A toothed belt runs inside the helicopter's tail tube, and we tension it by pushing the whole tube aft. This part is fixed to the tube and takes that push.

Measure from the tube's axis and from the line through its two pin holes. The tube is 40 mm outside with a 2 mm carbon wall; the holes are 2.6 mm, one at each side. The frame's plates are 64 mm apart inside, with openings beside this part through which a key reaches it. The clamp to push against has its flat rear face 14 mm ahead of the holes. It covers 32 mm to each side, from 10 below to 24 above the axis, outside the tube.

Two belt strands at 150 N each make 300 N. The push mustn't bend the tube sideways. The setting is made by hand and must stay put. Quantity: 200 a year.

The part has to turn two screws' push into a straight pull on a thin carbon tube. I mill it from 6061, 8 mm thick, as a ring with a 24 mm high bar across it, 63.8 mm wide to pass between the plates.

The 40.1 mm bore slides over the tube. An M4 thread from each end of the bar takes a dog-point screw, whose 2.5 mm dog enters the tube's hole. Each dog carries 150 N, about 31 MPa in shear, and presses on the 2 mm wall with 30 MPa.

Two more M4 threads run fore and aft for the jack screws, 26.5 mm out. One is 7 mm above the middle and the other 7 mm below. They are opposite each other through the axis, so equal pushes add up on the axis, and the offset keeps them clear of the dog screws.

CAD program (CadQuery, mm):

```python
"""Boom foot. It is pinned to the tail tube, and its jack screws push the boom aft.

The origin is where the tube's axis crosses the line through the pin holes; y points up, z ahead along the tube.
"""

import cadquery as cq

MILL_R = 3.5  # inside corners of milled outlines
HALF = 32  # to the inside of a side plate
FOOT_T = 8
FOOT_JACKS = [(26.5, 7), (-26.5, -7)]
BOOM_D = 40
RING_OD = 46

ring = cq.Workplane("XY").circle(RING_OD / 2).extrude(FOOT_T / 2, both=True)

foot = (
    cq.Workplane("XY")
    .box(2 * HALF - 0.2, 24, FOOT_T)
    .edges("|Z")
    .fillet(1)
    .union(ring)
)

# The corners between ring and bar, which a milling cutter leaves round.
foot = (
    foot.edges("|Z")
    .filter(lambda e: abs(e.Center().x) < RING_OD / 2)
    .fillet(MILL_R)
)

foot = (
    foot.faces(">Z")
    .workplane(origin=(0, 0, 0))
    .hole(BOOM_D + 0.1)
    .faces(">Z")
    .workplane(origin=(0, 0, 0))
    .pushPoints(FOOT_JACKS)
    .hole(4)
)

pin_holes = cq.Workplane("YZ").circle(4 / 2).extrude(HALF, both=True)
foot = foot.cut(pin_holes)

result = foot
```
